- Adds 7.7 dioptres before one eye when swung in front of a magnifier's main lens.
- Datum: the flat seat of its ring, which has a 28.5 mm opening.
- Three beads in the ring centre a lens of 29.9 mm. They catch its edge 1.35 mm behind the seat and should press it lightly forward.
- Between the beads the ring's bore is 30.8 mm.
- The ring ends 3.3 mm behind the seat, and the lens should not stand out beyond it.
- It snaps in by thumb, and is wiped with a cloth.
- Quantity: 100,000 a year.

With a flat seat in front, a plano-convex lens is the natural shape: the flat side sits on the lip and the curve faces back into the ring. I mould it in optical acrylic, index 1.49. A radius of 64 mm gives 0.49 / 0.064 = 7.7 dioptres.

The edge is 1.4 mm thick, 0.05 mm more than the beads leave, so they keep it pressed on the seat. Over the 29.9 mm diameter the curve rises 1.8 mm, which makes the centre 3.2 mm thick and keeps it just inside the ring.

The mould parts at the flat face. The gate is on the edge there, and its trimmed mark disappears in the gap between lens and bore.

CAD program (CadQuery, mm):

```python
"""Loupe lens."""

from math import sqrt
import cadquery as cq

LOUPE_D, LOUPE_R, LOUPE_EDGE = 29.9, 64, 1.4

edge = LOUPE_D / 2
top = LOUPE_EDGE + LOUPE_R - sqrt(LOUPE_R**2 - edge**2)
mid = (edge / 2, top - LOUPE_R + sqrt(LOUPE_R**2 - (edge / 2) ** 2))

result = (
    cq.Workplane("XZ")
    .moveTo(0, 0)
    .lineTo(edge, 0)
    .lineTo(edge, LOUPE_EDGE)
    .threePointArc(mid, (0, top))
    .close()
    .revolve(360, (0, 0, 0), (0, 1, 0))
)
```
